In a wire brush drum, each ring of wire is gripped between two of these parts, joined back to back on the ring's middle plane, which is the datum. The grip must hold 5,200 legs of 0.3 mm wire, folded in pairs round a retaining coil that is 4.3 mm wide at radius 35.8 mm and takes the outward pull. The part slides on a 50.8 mm tube, which is then swelled to 51.2 mm and fills the hole. Four splines at 90°, of 3 mm radius and reaching radius 27.1 mm on the swelled tube, drive it; in a jam one pair may take all 8 Nm. A flat spacer, reaching from radius 27.3 to 38 mm, bears on its outer side 3.2 mm from the datum, and the part may not reach beyond radius 44 mm. On the outermost plate at either end of the drum an end flange bears instead, and reaches 0.3 mm into the plate's dish, to 2.9 mm from the datum. The drum works in dust and is stored damp. One million are needed a year.

At a million a year this has to be a stamping, and galvanised coil saves a plating step. I use 0.5 mm sheet.

The web is flat for 7 mm outside the hole, which gives room to spot weld the pair. The sheet then rises to 2.7 mm inside height, a pocket for coil and fold, and its outer crest meets the spacer at 3.2 mm. With a coil 4.3 mm wide the pocket is too tight: at the coil's ends 0.55 mm is left, but the 2,600 legs on each side need 0.82 mm even as solid steel, and 1 mm packed as in the throat. The spacer bars a wider pocket, so I ask the coil's designer to wind its three turns of 0.8 mm wire touching, which narrows the coil from 4.3 to 3.1 mm and leaves 1.1 mm a side. Until the coil is changed, this plate must not be made. Further out it necks down to 0.9 mm from the datum. The pair's 1.8 mm throat has 449 mm² of room for 368 mm² of wire, so the wires are packed to 82%. Twenty-four dimples, 0.3 mm deep, key into them. The rim stays open until the wire is in, then a die closes it.

The edge flares outward at 83 mm diameter, so the wires do not bend over a cut edge. Four notches take the splines: 8 Nm on one pair is 302 N on eight flanks of 1.1 × 0.5 mm, or 69 MPa.

The model, in FreeCAD:

```python
"""Side plate, as pressed shut on the wire."""

import math

import FreeCAD as App
import Part
from FreeCAD import Vector

WIDTH = 100  # of the drum's hub
HOLE_D = 51.2  # in plates and flanges
TUBE_WALL = 1.2
BEAD_R = 3
BEAD_H = 1.5
BEAD_ROOT = TUBE_WALL  # inside radius where a spline leaves the tube's wall
SPLINE_AXIS_R = HOLE_D / 2 + BEAD_H - BEAD_R
SPLINE_ANGLE = 45  # from the X axis
NOTCH_R = BEAD_R + 0.1
FLANGE_T = 0.8
FLANGE_SEAT = 2.2  # from the drum's end
KEYWAYS = 4
SECTIONS = 10
SPACER_T = 3.4
NEST = 0.3  # a flange's step seats this deep in the last plate's dish
STACK_Z = FLANGE_SEAT + FLANGE_T - NEST
PITCH = (WIDTH - 2 * STACK_Z + SPACER_T) / SECTIONS
SECTION_T = PITCH - SPACER_T
PLATE_D = 83
PLATE_T = 0.5
PLATE_BEND = 1.5
WEB_R = 33.6  # the two plates are spot welded on the flat inside this, 7 wide
FOLD_H = SECTION_T / 2 - PLATE_T
POCKET_R = (34.8, 37.3)
PINCH_R = (39, 40.4)
PINCH_H = 0.9  # the wire fills four fifths of the throat
FLARE_H = 1.7
TEETH = 24  # dimples in the throat, which keep the wire from creeping round
TOOTH_AXIS_R = 39.8
TOOTH_R = 1.5
TOOTH_H = 0.3
PLATE_PROFILE = [(HOLE_D / 2, 0), (WEB_R, 0), *[(r, FOLD_H) for r in POCKET_R],
                 *[(r, PINCH_H) for r in PINCH_R], (PLATE_D / 2, FLARE_H)]
SEAM_ANGLE = 3.25 * 360 / TEETH  # the ring's seam runs through a notch and a tooth

ORIGIN = Vector(0, 0, 0)
Z = Vector(0, 0, 1)


def sheet(profile, bend, thickness):
    """The section of a formed sheet, which lies on the left of its profile."""
    def left(d):
        return Vector(-d.z, 0, d.x).normalize()

    points = [Vector(r, 0, z) for r, z in profile]
    path = [(points[0], left(points[1] - points[0]))]  # points with their normals
    for a, p, b in zip(points, points[1:], points[2:]):
        u = (p - a).normalize()
        v = (b - p).normalize()
        half = u.getAngle(v) / 2
        inward = (v - u).normalize()
        middle = p + inward * (bend / math.cos(half) - bend)
        setback = bend * math.tan(half)
        path += [(p - u * setback, left(u)), (middle, left(u + v)), (p + v * setback, left(v))]
    path.append((points[-1], left(points[-1] - points[-2])))

    lower = [p for p, n in path]
    upper = [p + n * thickness for p, n in path]
    edges = [Part.makeLine(lower[0], upper[0]), Part.makeLine(lower[-1], upper[-1])]
    for s in (lower, upper):
        edges += [Part.makeLine(s[i], s[i + 1]) for i in range(0, len(s) - 1, 3)]
        edges += [Part.Arc(s[i], s[i + 1], s[i + 2]).toShape() for i in range(1, len(s) - 2, 3)]
    return Part.Face(Part.Wire(Part.sortEdges(edges)[0]))


def notched_hole():
    """A hole with a notch for each of the tube's splines, its mouth rounded to the spline's roots."""
    def polar(r, angle):
        return Vector(r * math.cos(angle), r * math.sin(angle), 0)

    def flip(p):
        return Vector(p.x, -p.y, p.z)

    hole_r = HOLE_D / 2
    root_r = hole_r + BEAD_ROOT
    reach = NOTCH_R + BEAD_ROOT
    angle = math.acos((SPLINE_AXIS_R**2 + root_r**2 - reach**2) / (2 * SPLINE_AXIS_R * root_r))
    axis = Vector(SPLINE_AXIS_R, 0, 0)
    root = polar(root_r, angle)
    on_hole = polar(hole_r, angle)
    on_notch = axis + (root - axis) * (NOTCH_R / reach)
    middle = root + (on_hole + on_notch - root * 2).normalize() * BEAD_ROOT
    step = 2 * math.pi / KEYWAYS
    arcs = [
        Part.Arc(flip(on_hole), flip(middle), flip(on_notch)),
        Part.Arc(flip(on_notch), Vector(SPLINE_AXIS_R + NOTCH_R, 0, 0), on_notch),
        Part.Arc(on_notch, middle, on_hole),
        Part.Arc(on_hole, polar(hole_r, step / 2), polar(hole_r, step - angle)),
    ]
    edges = [arc.toShape().rotated(ORIGIN, Z, SPLINE_ANGLE + k * 360 / KEYWAYS)
             for k in range(KEYWAYS) for arc in arcs]
    return Part.Face(Part.Wire(Part.sortEdges(edges)[0]))


def notched_ring(profile, bend, thickness):
    """A formed ring that is keyed to the tube."""
    section = sheet(profile, bend, thickness).rotated(ORIGIN, Z, SEAM_ANGLE)
    ring = section.revolve(ORIGIN, Z, 360)
    hole = notched_hole().translated(Vector(0, 0, -thickness)).extrude(Vector(0, 0, 3 * thickness))
    return ring.cut(hole)


def tooth_places():
    """On the plate that is turned over, the teeth fall between those of the other."""
    angles = [math.radians((k + 0.25) * 360 / TEETH) for k in range(TEETH)]
    return [Vector(TOOTH_AXIS_R * math.cos(a), TOOTH_AXIS_R * math.sin(a), PINCH_H - TOOTH_H + TOOTH_R)
            for a in angles]


# the teeth are caps that end halfway through the sheet
cap_angle = math.degrees(math.asin((PLATE_T / 2 + TOOTH_H - TOOTH_R) / TOOTH_R))
teeth = [Part.makeSphere(TOOTH_R, p, Z, -90, cap_angle, 360) for p in tooth_places()]
dimples = [Part.makeSphere(TOOTH_R - PLATE_T, p) for p in tooth_places()]

plate = notched_ring(PLATE_PROFILE, PLATE_BEND, PLATE_T)
plate = plate.multiFuse(teeth)
plate = plate.cut(dimples)

result = plate.removeSplitter()
Part.show(result)
```
